The wheel motor of a field robot sits in an aluminium barrel of 90 mm outside diameter. Close the barrel's inner end against mud and hose water, removably.

Datum: barrel axis and end face.
- The mouth is bored 85 mm for 10 mm, then narrows to a smooth 82 mm seat that ends 22 mm deep. Three 4.5 mm radial holes go through its wall, 5 mm from the end.
- The motor's brake, 46 mm across, stands 6 mm out of the barrel. A switch on it reaches 29 mm from the axis, as far as 9 mm inside.
- From 12 mm inside, cables need 35 mm of radius free.
- A 20 mm round hand release turns on the axis and must pass through. Its grip starts 16 mm outside the end face and must stay free.

It carries no load except knocks from stones. 24 a year.

Two joints need sealing: the barrel's seat and the turning release. At 24 a year I turn the cover from 6061-T6 bar, from both sides, and powder-coat its outside. Collar, spigot, threads and shaft seal seat are masked: a coat of about 0.08 mm would nearly fill the 0.1 mm gap round collar and spigot.

A collar of 84.8 mm fills the mouth, and a spigot of 81.8 mm enters the seat. A groove 79 mm across holds a 2 mm O-ring, squeezed by a quarter. The ring measures 83 mm when fitted, so it passes the screw holes in the 85 mm mouth without touching their edges.

Three M4 screws enter the collar radially, outside the seal. Their holes are blind and leave 1.7 mm of wall behind the drill points, so no water gets past the threads.

Inside, a 60 mm bore clears the switch by 1 mm, and the inner end opens to 70 mm for the cables. The end wall is 8 mm thick, enough for a 7 mm deep seat for a 20 × 30 shaft seal. It ends 15 mm outside the barrel, just short of the grip.

CAD program (CadQuery, mm):

```python
"""Motor cover. The screws go into blind holes in its collar, outside the O-ring on its smaller spigot.

z runs along the barrel's axis, into the barrel, whose inner end face lies at z = -118.
"""

import cadquery as cq

TAP_DRILL = {4: 3.3, 5: 4.2, 6: 5, 8: 6.8, 10: 8.5}
LEAD_IN = 0.5
BARREL_D = 90
BARREL_IN = -118
BARREL_MOUTH, BARREL_MOUTH_L = 85, 10  # the screws cross it, and the O-ring passes their holes with 1 to spare all round
BARREL_SEAT = 82
COVER_END, COVER_FLOOR, COVER_BORE, COVER_SPIGOT_L, COVER_SCREW_Z = -133, 8, 60, 21, -113
COVER_RECESS, COVER_RECESS_Z = 70, -106  # clears the motor's sockets and cables
COVER_TAPPED, COVER_DRILLED = 11.1, 12.3  # blind holes, measured from the barrel's outside: 1.7 of wall stays behind their points
COVER_GROOVE = 79
COVER_GROOVE_W = 2.65
COVER_GROOVE_Z = -102
RELEASE_D, RELEASE_SEAL = 20, 30


def tapped(at, size, length, depth):
    """A drilled hole with its point, running along -x; the thread stands at the major diameter."""
    d = TAP_DRILL[size]
    r, point, mouth = d / 2, 0.3 * d, size / 2
    return (
        cq.Workplane("XZ", origin=at)
        .polyline([(1, 0), (1, mouth), (-length, mouth), (-length, r), (-depth, r), (-depth - point, 0)])
        .close()
        .revolve(360, (0, 0, 0), (1, 0, 0))
    )


r, collar, spigot, groove, seal, c = BARREL_D / 2, BARREL_MOUTH / 2 - 0.1, BARREL_SEAT / 2 - 0.1, COVER_GROOVE / 2, RELEASE_SEAL / 2, LEAD_IN
step, end, floor, land = BARREL_IN + BARREL_MOUTH_L - c, BARREL_IN + COVER_SPIGOT_L, COVER_END + COVER_FLOOR, COVER_GROOVE_Z + COVER_GROOVE_W

cover = (
    cq.Workplane("XZ")
    .polyline([
        (seal + c, COVER_END), (r - 2, COVER_END), (r, COVER_END + 2), (r, BARREL_IN - c), (r - c, BARREL_IN), (collar, BARREL_IN),
        (collar, step - c), (collar - c, step), (spigot, step), (spigot, COVER_GROOVE_Z), (groove, COVER_GROOVE_Z), (groove, land), (spigot, land),
        (spigot, end - c), (spigot - c, end), (COVER_RECESS / 2, end), (COVER_RECESS / 2, COVER_RECESS_Z), (COVER_BORE / 2, COVER_RECESS_Z),
        (COVER_BORE / 2, floor), (RELEASE_D / 2 + 2, floor), (RELEASE_D / 2 + 2, floor - 1), (seal, floor - 1), (seal, COVER_END + c),
    ])
    .close()
    .revolve(360, (0, 0, 0), (0, 1, 0))
)

screw_hole = tapped((r, 0, COVER_SCREW_Z), 4, COVER_TAPPED, COVER_DRILLED)
for angle in (60, 180, 300):
    cover = cover.cut(screw_hole.rotate((0, 0, 0), (0, 0, 1), angle))

result = cover
```
